All cables of a robot arrive at this box on the back of its base; 200 a year, IP65. Datum: on the rear face, midway between the four fixing screws, x to the left, y down.

- Base: M6 threads at (±110, ±105); cable port x −96 to 90, y −20 to 105.
- Through the port, each in its own screwed gland: three 13.5 mm and two 9 mm power cables, five 6 mm signal cables, a 5 mm earth, a 6 mm tool cable and an 8 mm hose. Glands are M25, M20, M16, M12, M12 and M16, all 1.5 pitch, with 7 mm stubs.
- Left side: a motor socket (cut-out 82 × 72 mm, M5 threads 110 × 65 mm apart) and three M20 × 1.5 sockets.
- Inside: a 170 × 90 mm board on six M3 posts, and two M6 earth screws.
- All wiring is done from the open front, which a flat panel closes.

Thirteen glands need threads in the wall itself, which thin sheet cannot give. A sand-cast A356 tub has them in an 8 mm floor, where the 7 mm stubs grip almost five turns at 1.5 mm pitch, and 200 a year justifies the pattern.

The tub is 246 × 240 × 100 mm. The board takes the upper half of the floor and the glands the lower half, over the base's port. Board and earth screws stand on cast pads 20 mm above the rear face, so their threads stay blind.

The left wall is milled flat, because casting draft would tilt the sockets. It keeps 15 to 17 mm for their threads. An extra M6 thread there earths the box to the base.

Fixing screws run through the thick corners, outside the sealed room, with their heads in 22 mm deep wells. The milled front rim has twelve blind M4 threads to press the panel evenly on its gasket. Their holes are 9 mm deep, with 7 mm of thread. At 11 mm, the point of the one at x 115, y −72 would end only 0.8 mm from the M20 thread of the uppermost socket, and if it broke through, water would get round the gasket; 9 mm leaves 2.7 mm.

The part in CadQuery (millimetres):

```python
"""Connector box."""

import math
import cadquery as cq

SIDES = (-1, 1)
PITCH = {3: 0.5, 4: 0.7, 5: 0.8, 6: 1}
STOCK = 4  # on cast faces that are machined
POINT = 0.3  # length of a drill's point, in diameters

BOX_W, BOX_H, BOX_D, BOX_WALL, BOX_FLOOR = 250, 240, 100, 18, 8
BOX_DRAFT = 1.5
BOX_WELL = 22
BOARD_AT = (-5, -46)
BOARD_W = 170
BOARD_H = 90
BOX_PAD, HEADER_PITCH = 20, 30  # height of the pads for board and earth screws; between the resolvers' headers
BOARD_POSTS = [(BOARD_AT[0] + x * (BOARD_W / 2 - 5), BOARD_AT[1] + y * (BOARD_H / 2 - 5)) for x in (-1, 0, 1) for y in SIDES]
BOX_EARTHS = [(82, 20), (82, 62)]
SOCKETS_X = BOX_W / 2 - 4  # the milled left wall
MOTOR_SOCKET, MOTOR_SOCKET_CUT, SOCKET_DEEP = (36, 50), (82, 72), 20
MOTOR_SOCKET_SCREWS = [(MOTOR_SOCKET[0] + x * 55, MOTOR_SOCKET[1] + y * 32.5) for x in SIDES for y in SIDES]  # rectangular connector, size 32 B
ROUND_SOCKETS, BOX_STRAP = {"Data socket": (-76, 78), "Tool socket": (-44, 52), "Air inlet": (-44, 82)}, (-84, 30)
PANEL_SCREWS = [p for side in SIDES for k in (-1, 0, 1) for p in ((side * (BOX_W / 2 - 10), 72 * k), (76 * k, side * (BOX_H / 2 - 10)))]
GLANDS = {"Large power": 25, "Small power": 20, "Signal": 16, "Earth": 12, "Tool": 12, "Air": 16}  # threads
ENTRIES = {"Large power": [(x, 82) for x in (10, -30, -70)], "Small power": [(x, 46) for x in (-34, -70)],
           "Signal": [(BOARD_AT[0] - HEADER_PITCH * k, 15) for k in range(-2, 3)],
           "Earth": [(44, 86)], "Tool": [(0, 46)], "Air": [(30, 46)]}


def level(z):
    return cq.Workplane("XY", origin=(0, 0, z))


def left_wall():
    return cq.Workplane("YZ", origin=(SOCKETS_X, 0, 0))


def boss(spots, top, d, depth, slope=0.1):
    """Drafted cast bosses, of diameter d at the top."""
    cone = cq.Solid.makeCone(d / 2 + slope * depth, d / 2, depth)
    return level(top - depth).pushPoints(spots).eachpoint(lambda place: cone.moved(place), True)


def tapped(plane, spots, size, thread, depth=None):
    """Blind threaded holes, going down from the plane."""
    r = (size - PITCH[size]) / 2
    depth = depth or thread + math.ceil(3 * PITCH[size])
    hole = (
        cq.Workplane("XZ")
        .polyline([(0, 0), (size / 2, 0), (size / 2, -thread), (r, -thread), (r, -depth), (0, -depth - POINT * 2 * r)])
        .close()
        .revolve(360, (0, 0, 0), (0, 1, 0))
        .val()
    )
    return plane.pushPoints(spots).eachpoint(lambda place: hole.moved(place), True)


def box_opening():
    w, h = BOX_W / 2 - BOX_WALL, BOX_H / 2 - BOX_WALL
    half = [(w - 3, 12 - h), (w - 3, h - 12), (w - 15, h), (15 - w, h)]
    corners = [(s * x, s * y) for s in SIDES for x, y in half]
    return cq.Sketch().polygon(corners + corners[:1]).vertices().fillet(8)


def box_casting():
    outline = cq.Sketch().rect(BOX_W, BOX_H).vertices().fillet(10)
    strap_boss = boss([(BOX_W / 2 - BOX_WALL - 2, BOX_STRAP[0])], BOX_STRAP[1] + 10, 14, BOX_STRAP[1] + 4, 0.03)
    return (
        level(-STOCK)
        .placeSketch(outline)
        .extrude(BOX_D + 2 * STOCK, taper=BOX_DRAFT)
        .cut(level(BOX_FLOOR).placeSketch(box_opening()).extrude(BOX_D, taper=-BOX_DRAFT))
        .union(boss(BOARD_POSTS, BOX_PAD, 11.4, BOX_PAD - BOX_FLOOR + 1))
        .union(boss(BOX_EARTHS, BOX_PAD, 18.4, BOX_PAD - BOX_FLOOR + 1))
        .edges()
        .filter(lambda e: abs(e.Center().z - BOX_FLOOR) < 0.01)
        .fillet(3)
        .union(strap_boss.faces(">Z").edges().fillet(2))  # keeps the strap's hole blind
    )


def make_connector_box():
    milled = cq.Workplane(origin=(SOCKETS_X - 2 * BOX_W, 0, 0)).box(2 * BOX_W, 2 * BOX_H, BOX_D, centered=(False, True, False))
    socket_window = cq.Sketch().rect(*MOTOR_SOCKET_CUT).vertices().fillet(5)
    box = (
        box_casting()
        .intersect(milled)
        .cut(left_wall().center(*MOTOR_SOCKET).placeSketch(socket_window).extrude(-SOCKET_DEEP))
        .cut(left_wall().pushPoints(list(ROUND_SOCKETS.values())).circle(10).extrude(-SOCKET_DEEP))
        .faces(">Z")
        .workplane(origin=(0, 0, BOX_D))
        .rarray(BOX_W - 30, BOX_H - 30, 2, 2)
        .cboreHole(6.6, 12, BOX_WELL)
    )
    for kind, spots in ENTRIES.items():
        box = box.cut(level(0).pushPoints(spots).circle(GLANDS[kind] / 2).extrude(BOX_FLOOR + 3))
    return (
        box.cut(tapped(level(BOX_D), PANEL_SCREWS, 4, 7, 9))  # short, to stay clear of the data socket's thread
        .cut(tapped(level(BOX_PAD), BOARD_POSTS, 3, 8))
        .cut(tapped(level(BOX_PAD), BOX_EARTHS, 6, 13))
        .cut(tapped(left_wall(), MOTOR_SOCKET_SCREWS, 5, 7))
        .cut(tapped(left_wall(), [BOX_STRAP], 6, 13))
    )


result = make_connector_box()
```
